- A robot's turret must turn 180° either way from its middle position, then be stopped. This part swings aside so that the turret's peg can pass the half-turn from both directions.
- Datum: the pivot axis on its flat seat. The turret's axis is parallel, 425 mm away along x.
- Pivot journal: 53.9 diameter, 40.4 long, under a 66 mm head.
- Peg: 42 diameter on a 300 mm radius about the turret's axis, reaching 13 mm below the seat's level. The turning boss above it clears the seat by 45 mm.
- Two fixed cheeks with 20 mm corner radii, centred at (30, ±71), must stop the swing at 25°.
- Drive at peak: 33 kN from the peg, along its path, with no lasting bend.
- Runaway: 7.6 kJ to absorb, 8.7 with the load furthest out. This part may be spoilt; the castings may not.
- 300 a year.

This piece must stay straight in daily use and bend in a crash, so I want a ductile steel, not a hard one. S355, milled to 40 mm from a 45 mm thick block, does both.

The arm tapers by 13° from the pivot and ends in a round head of 28 mm radius, centred 162 mm out. Where it leans on a cheek, 54 mm from the pivot, it is 63 mm wide. The peg pushes about 60 mm further out, on a flank that stands 33° askew to its path, so it presses with 33 / cos 33° = 39 kN: 39 kN × 60 mm = 2.3 kN m, or 88 MPa.

In a 45 mm block S355 yields at 335 MPa, so in a runaway that section yields fully at 40 × 63² / 4 × 335 = 13.3 kN m. It goes on absorbing until the peg slips past the arm's end. A plain tip of 18 mm radius would let go at 34°, after 7.9 kJ: enough for the 7.6, but 0.8 short of the 8.7. The head holds the peg until 38.5°, or 0.67 rad, and 13.3 kN m × 0.67 = 8.9 kJ covers both. A stronger steel would too, but it would press harder on the castings. The head doesn't, because the peg has a longer lever by the time it gets there.

An 88 mm hub leaves 17 mm of steel round the 54 mm bore. It runs into the flanks with 20 mm fillets, as the head does. The 40 mm thickness leaves 0.4 mm of float under the pivot's head.

CAD program (build123d, mm):

```python
"""Stop dog."""

from collections import namedtuple
from build123d import *

CENTRE = ((0, 0),)
Holes = namedtuple("Holes", "at points d depth tap thread ream fine", defaults=(0, 0, False, 0))  # fine: a pitch that isn't the coarse one
Seat = namedtuple("Seat", "at d height core lead points", defaults=(0, 0, CENTRE))  # round floor or bore; core: what is open already
Notch = namedtuple("Notch", "at d height points turns")  # a counterbore that is open to one side


def spots(f):
    return [f.at * Pos(x, y) * Rot(0, 0, turn) for (x, y), turn in zip(f.points, f.turns if isinstance(f, Notch) else [0] * len(f.points))]


def spun(points, arcs=()):
    """A solid of revolution about z from (radius, z) corners; arcs: (corner number, radius)."""
    with BuildPart() as part:
        with BuildSketch(Plane.XZ) as section:
            with BuildLine():
                Polyline(*points, close=True)
            make_face()
            for k, radius in arcs:
                fillet(section.vertices().sort_by_distance((*points[k], 0))[0], radius)
        revolve(axis=Axis.Z)
    return part.part


def cutter(f):
    """The room that a hole, seat, notch or pad takes out."""
    if isinstance(f, Holes):
        mouth = [(f.tap / 2, 0), (f.tap / 2, -f.thread), (f.d / 2, -f.thread)] if f.tap else [(f.d / 2, 0)]
        return spun([(0, 0), *mouth, (f.d / 2, -f.depth), (0, -f.depth - 0.3 * f.d)])
    if isinstance(f, Seat):
        mouth = [(f.d / 2, f.height - f.lead), (f.d / 2 + f.lead, f.height)] if f.lead else [(f.d / 2, f.height)]
        return spun([(0, 0), (f.d / 2, 0), *mouth, (0, f.height)])
    with BuildPart() as room:
        with BuildSketch():
            if isinstance(f, Notch):
                SlotCenterPoint((f.d / 2, 0), (f.d, 0), f.d)
            else:
                RectangleRounded(f.length, f.width, f.corner)
        extrude(amount=f.height)
    return room.part


def cutters(features):
    return [place * shape for f in features for shape in [cutter(f)] for place in spots(f)]


DOG_T = 40
DOG_HUB, DOG_L, DOG_TIP, DOG_TAPER = 88, 172, 36, 13  # the flanks touch a circle of DOG_TIP that lies DOG_L from the pivot; the angle between them
DOG_HEAD_D, DOG_HEAD_L = 56, 162  # the round end, which holds the peg while the arm bends; from the pivot to its centre
DOG_PIVOT = 54
DOG_FLANK = Pos(DOG_L, 0) * Rot(0, 0, -DOG_TAPER / 2) * Pos(0, DOG_TIP / 2)  # where a flank ends, inside the head


def dog_outline():
    flank = [(DOG_FLANK * Pos(x, 0)).position for x in (-DOG_L, 0)]
    with BuildSketch() as dog:
        Polygon(*[(p.X, -p.Y) for p in flank], *[(p.X, p.Y) for p in flank[::-1]], align=None)
        with Locations((DOG_HEAD_L, 0)):
            Circle(DOG_HEAD_D / 2)
        Circle(DOG_HUB / 2)
        fillet([v for v in dog.vertices() if 10 < v.X < DOG_HEAD_L], 20)  # where hub and head meet the flanks
    return dog.sketch


DOG_FEATURES = [Seat(Pos(0, 0, -1), DOG_PIVOT, DOG_T + 1, lead=0.5)]

with BuildPart() as dog:
    extrude(dog_outline(), amount=DOG_T)
    add(cutters(DOG_FEATURES), mode=Mode.SUBTRACT)

result = dog.part
```
